Two identical decks, one 22 mm above the other, keep 48 test tubes of 10 mm upright in a rack for a hot, shaking water bath. The tubes stand on a floor below, may lean 2° at most and need 4 mm between them. Each deck slides in from the open side between two steel end walls 197.58 mm apart and 75 mm wide, and is joined to them. Taking the middle of the deck's top as datum, each wall is whole for 13 mm below it and has a 3.2 mm locating hole on the middle line, 6.5 mm down; a spring outside the wall blocks tools within 24.5 mm of that line, except through a 12 mm slot that leaves the hole open to a pin. The deck also props the walls apart when hands squeeze the rack's ends with 50 N. At 1,200 a year, it must survive steam at 121 °C and hold no pool of water.

Since the floor carries the tubes, this deck only guides them and props the walls, and 0.91 mm 304 sheet is enough. Twelve columns at 16.25 mm and four rows at 18.75 mm leave at least 6.25 mm between upright tubes.

Holes of 10.5 mm give 0.5 mm of play, which over 22 mm is a lean of 1.3°. Their mouths open to 11.5 mm as a lead-in. A turret press punches the holes and coins the mouths in one set-up, and two brake bends finish the piece.

Both ends turn down 10 mm, within the whole part of the wall, and give a flat lap for spot welds. These sit 32 mm off the middle, clear of the spring outside, and 6.5 mm down, on the flat below the bend. A 3.2 mm hole between them takes the locating pin. The long sides stay flat, so water runs off. The length is 197.53 mm, which leaves 0.05 mm for sliding in.

The part in CadQuery (millimetres):

```python
"""Shelf. Pierced deck with both ends turned down; the origin is the middle of its top face."""

import cadquery as cq

WALL = 1.21
LENGTH = 200
WIDTH = 75
SHEET, SHEET_R = 0.91, 1.0
SHELF_PLAY = 0.05  # to slide it in; the jig holds the floor flat, and the electrodes draw the flanges onto the walls, scatter and all
SHELF_LENGTH = LENGTH - 2 * WALL - SHELF_PLAY
FLANGE = 10
COLUMNS, ROWS = 12, 4
COLUMN_PITCH, ROW_PITCH = 16.25, WIDTH / ROWS
HOLE_D, MOUTH_D = 10.5, 11.5  # for plain test tubes of 10 x 75, with a coned lead-in
PIN_D = 3.2  # a jig pin centres each flange on its wall
WELD_Y, WELD_DROP = 32, 6.5  # spot welds from the middle; welds and pin hole below the top of the shelf
DENT_D, DENT_H = 4, 0.1  # what the electrodes leave on both faces of a spot weld

inside = (
    cq.Workplane("XY", origin=(0, 0, -FLANGE))
    .box(SHELF_LENGTH - 2 * SHEET, WIDTH, FLANGE - SHEET, centered=(True, True, False))
    .edges("|Y and >Z")
    .fillet(SHEET_R)
)
pin_holes = (
    cq.Workplane("YZ")
    .center(0, -WELD_DROP)
    .circle(PIN_D / 2)
    .extrude(SHELF_LENGTH / 2, both=True)
)
dents = (
    cq.Workplane("YZ")
    .pushPoints([(-WELD_Y, -WELD_DROP), (WELD_Y, -WELD_DROP)])
    .circle(DENT_D / 2)
    .extrude(SHELF_LENGTH / 2 - SHEET + DENT_H, both=True)
)

shelf = (
    cq.Workplane("XY", origin=(0, 0, -FLANGE))
    .box(SHELF_LENGTH, WIDTH, FLANGE, centered=(True, True, False))
    .edges("|Y and >Z")
    .fillet(SHEET_R + SHEET)
    .cut(inside)
    .faces(">Z")
    .workplane(origin=(0, 0, 0))
    .rarray(COLUMN_PITCH, ROW_PITCH, COLUMNS, ROWS)
    .cskHole(HOLE_D, MOUTH_D, 90)
    .cut(pin_holes)
    .cut(dents)
)

result = shelf
```
